Plastic tube is lifted off a standing coil through an eye above it, and this piece holds that eye. Heights are from the floor and radii from the coil's axis. The foot is clamped in a level socket with a 12.1 mm bore at a height of 42 mm, between radii 110 and 170 mm, by two set screws. The eye is a welded ring, 45 mm outside, centred on the axis at 775 mm. The reel's rim reaches a radius of 310 mm at 335 mm height and must turn freely. The tube pulls on the eye with up to 15 N, level and away from the upright. Yearly quantity: 80.

A single bent rod reaches from socket to eye with one weld, at the ring. It is Ø12 mm stainless, which fits the socket and can be polished after welding, so the tube does not meet paint.

The rod runs out level to a radius of 335 mm, which puts its inner side at 329 mm, 19 mm clear of the rim. A 40 mm bend turns it upright, and a wide one of 295 mm brings it over the coil. It ends level at a radius of 22.5 mm, where the ring's outside begins.

The pull acts 733 mm above the foot: 15 × 733 = 11,000 N mm. On a section modulus of 170 mm³ that is 65 MPa, far from bending it for good. The eye can give by some 17 mm at full pull. That does no harm, as the tube needs no exact path there. A bending machine makes it from about 1.13 m of rod.

The part in FreeCAD (millimetres):

```python
"""Guide arm."""

import math

import FreeCAD as App
import Part
from FreeCAD import Vector

BUFFER_H = 20
REEL_BASE_T = 10
ARM_ROD = 12
ARM_R = 335
ARM_Z = 775
ARM_BENDS = (40, 295)
ARM_FOOT = 110
EYE_R = 20
EYE_ROD = 5
ARM_SOCKET = 24
RIGHT = Vector(1, 0, 0)
SPINDLE_Z = BUFFER_H + REEL_BASE_T


def arm_path():
    """Radius and z: from the reel's base, up outside the rim and over to the eye."""
    low = SPINDLE_Z + ARM_SOCKET / 2
    return [(ARM_FOOT, low), (ARM_R, low), (ARM_R, ARM_Z), (EYE_R + EYE_ROD / 2, ARM_Z)]


def make_guide_arm():
    foot, low_corner, high_corner, eye = [Vector(x, 0, z) for x, z in arm_path()]
    r1, r2 = ARM_BENDS
    k1 = r1 * (1 - math.sqrt(0.5))
    k2 = r2 * (1 - math.sqrt(0.5))

    bend1_start = low_corner + Vector(-r1, 0, 0)
    bend1_mid = low_corner + Vector(-k1, 0, k1)
    bend1_end = low_corner + Vector(0, 0, r1)
    bend2_start = high_corner + Vector(0, 0, -r2)
    bend2_mid = high_corner + Vector(-k2, 0, -k2)
    bend2_end = high_corner + Vector(-r2, 0, 0)

    path = Part.Wire([
        Part.LineSegment(foot, bend1_start).toShape(),
        Part.Arc(bend1_start, bend1_mid, bend1_end).toShape(),
        Part.LineSegment(bend1_end, bend2_start).toShape(),
        Part.Arc(bend2_start, bend2_mid, bend2_end).toShape(),
        Part.LineSegment(bend2_end, eye).toShape(),
    ])
    profile = Part.Wire([Part.makeCircle(ARM_ROD / 2, foot, RIGHT)])
    return path.makePipeShell([profile], True, False)


result = make_guide_arm()
Part.show(result)
```
